- Carries the circuit symbol, ratings and solenoid letters of a hydraulic valve, readable from above.
- Lies on the flat top of the valve body, 92 x 70 mm. Datum: the centre of that face, x along the 92.
- Four bolt counterbores, 11 mm across, at x ±27, y ±23 must stay open to a socket key.
- Two blind 2 mm holes wait in the body at (-28, -8.7) and (28, 8.7). They take knurled drive rivets, 2.1 mm over the knurl, with 4.5 mm heads.
- No load but wiping and handling; oil mist, outdoor weather, warm iron underneath.
- 10,000 a year.

The print needs area, and the bolts take the corners. So the outline is a cross: a bar of 62 x 23.5 mm, and a tab of 31.5 x 42 mm that uses the space between the bolt pairs. Both edges stay 5.75 mm from the counterbores.

Aluminium 5052 resists weather and blanks cleanly at 0.5 mm. One die stroke cuts outline and holes together, which suits 10,000 a year; paint follows. The tab's corners have a radius of 2.5 mm, the bar's 0.6.

The holes are 2.3 mm, so the 2.1 mm knurl passes and grips only the iron. They lie on one diagonal, so a plate laid face down does not line up. Turned half round it still fits, so the fitter must check the solenoid letters.

The model, in CadQuery:

```python
"""Nameplate."""

import cadquery as cq

PLATE_L, PLATE_W, TAB_L, TAB_W, PLATE_T, PLATE_R, TAB_R = 62, 23.5, 31.5, 42, 0.5, 0.6, 2.5
RIVETS = [(-28, -8.7), (28, 8.7)]
PLATE_HOLE = 2.3

plate = cq.Workplane("XY").rect(PLATE_L, PLATE_W).extrude(PLATE_T).edges("|Z").fillet(PLATE_R)
tab = cq.Workplane("XY").rect(TAB_L, TAB_W).extrude(PLATE_T)

result = (
    plate.union(tab)
    .edges("|Z")
    .filter(lambda e: abs(abs(e.Center().x) - TAB_L / 2) < 1e-3)
    .fillet(TAB_R)
    .copyWorkplane(cq.Workplane("XY", origin=(0, 0, PLATE_T)))
    .pushPoints(RIVETS)
    .hole(PLATE_HOLE)
)
```
